- Spindle of an absolute encoder, turning at up to 2,500 rpm. Datum: lower face of the lower bearing, z = 0.
- Bearings: two of 10 x 19 x 5, from 0 to 5 and from 6 to 11, preloaded with 25 N; inner rings 12.9 across.
- Below: a drive hub, 6 long, bore 9 with a flat 3.74 from centre.
- The housing has a lip of 17 bore from 11 to 12. The spindle, with its bearings on, goes in from below.
- Glass disc: bore 10, 1 thick, underside at 14.5. It is shifted until its tracks run true within 0.003, then glued.
- A magnet, 6 across and 2.5 thick, sits with its underside at 18; its field is read from above.
- Near 97 °C, clean and dry.
- 12,000 a year.

Everything here is round but one flat, so it is turned from bar. Type 303 cuts cleanly, does not rust and hardly disturbs the magnet's field.

The journal is 10.004, held to -0.009/+0.001. A 12.5 shoulder at z = 11 bears on the inner ring only. Above it a flange 16 across and 2 thick carries the disc at 14.5; it slips through the 17 lip with 0.5 all round.

Through the disc's 10 bore goes a 9.6 pilot. That 0.4 of play is the room for shifting the tracks true before the glue sets. Journal, disc seat and pilot are cut in one chucking.

The top has a pocket 6.05 across and 2 deep, so the magnet stands 0.5 proud toward its reader. Below the bearings the shaft drops to 8.96, with a flat at 3.7 by which the hub drives it.

CAD program (CadQuery, mm):

```python
"""Encoder shaft. z = 0 lies 4.5 below the brief's datum, so the lower bearing's lower face is at z = 4.5 here."""

import cadquery as cq

LEAD_IN = 0.5
X_FRAME, FRAME_L = 19, 119
X_REAR = X_FRAME + FRAME_L
PLATE_T = 9
PAD_H = 0.5
X_ENCODER = X_REAR + PLATE_T + PAD_H
ENCODER_BEARING, X_ENCODER_BEARING = (10, 19, 5), 152  # 6800
ENCODER_JOURNAL = (ENCODER_BEARING[0] + 0.004) / 2  # radius
SPINDLE_GAP = 1
STUB_D = 9
STUB_FLAT = 3.7
STUB_PLAY = 0.04
HUB_T = 4.5
HUB_BOSS_D = 12.5
HUB_BOSS_H = 1.5
HUB_L, STUB_R = HUB_BOSS_H + HUB_T, (STUB_D - STUB_PLAY) / 2
DISC_BORE = 10
DISC_AT = 19
DISC_SEAT_D = 16
DISC_SEAT_T = 2
DISC_PLAY = 0.4  # room to centre the tracks within 0.003 on the turning spindle before the glue is cured
TURN_MAGNET_AT = 22.5
TURN_POCKET_D = 6.05
TURN_POCKET_DEPTH = 2


def to_axis(points):
    """The half section between a turned contour and the axis."""
    return cq.Workplane("XZ").polyline([(0, points[0][1]), *points, (0, points[-1][1])]).close()


def step_down(d, to):
    """A seat that ends at this station with its lead-in."""
    return [(d / 2, to - LEAD_IN), (d / 2 - LEAD_IN, to)]


BEARINGS_AT = X_ENCODER_BEARING - X_ENCODER
BEARINGS_TOP = BEARINGS_AT + 2 * ENCODER_BEARING[2] + SPINDLE_GAP
ENCODER_SHAFT = [(STUB_R - LEAD_IN, BEARINGS_AT - HUB_L), (STUB_R, BEARINGS_AT - HUB_L + LEAD_IN),
                 (STUB_R, BEARINGS_AT + 0.2), (ENCODER_JOURNAL, BEARINGS_AT + 0.8),
                 (ENCODER_JOURNAL, BEARINGS_TOP), (HUB_BOSS_D / 2, BEARINGS_TOP), (HUB_BOSS_D / 2, DISC_AT - DISC_SEAT_T),
                 (DISC_SEAT_D / 2, DISC_AT - DISC_SEAT_T), (DISC_SEAT_D / 2, DISC_AT), ((DISC_BORE - DISC_PLAY) / 2, DISC_AT),
                 *step_down(DISC_BORE - DISC_PLAY, TURN_MAGNET_AT + TURN_POCKET_DEPTH)]

pocket = cq.Workplane("XY", origin=(0, 0, TURN_MAGNET_AT)).circle(TURN_POCKET_D / 2).extrude(TURN_POCKET_DEPTH)
flat = (
    cq.Workplane("XY")
    .box(STUB_D, STUB_D, STUB_D, centered=(True, False, False))
    .translate((0, STUB_FLAT, BEARINGS_AT + 0.2 - STUB_D))
)
shaft = to_axis(ENCODER_SHAFT).revolve(360, (0, 0), (0, 1)).cut(pocket).cut(flat)

result = shaft
```
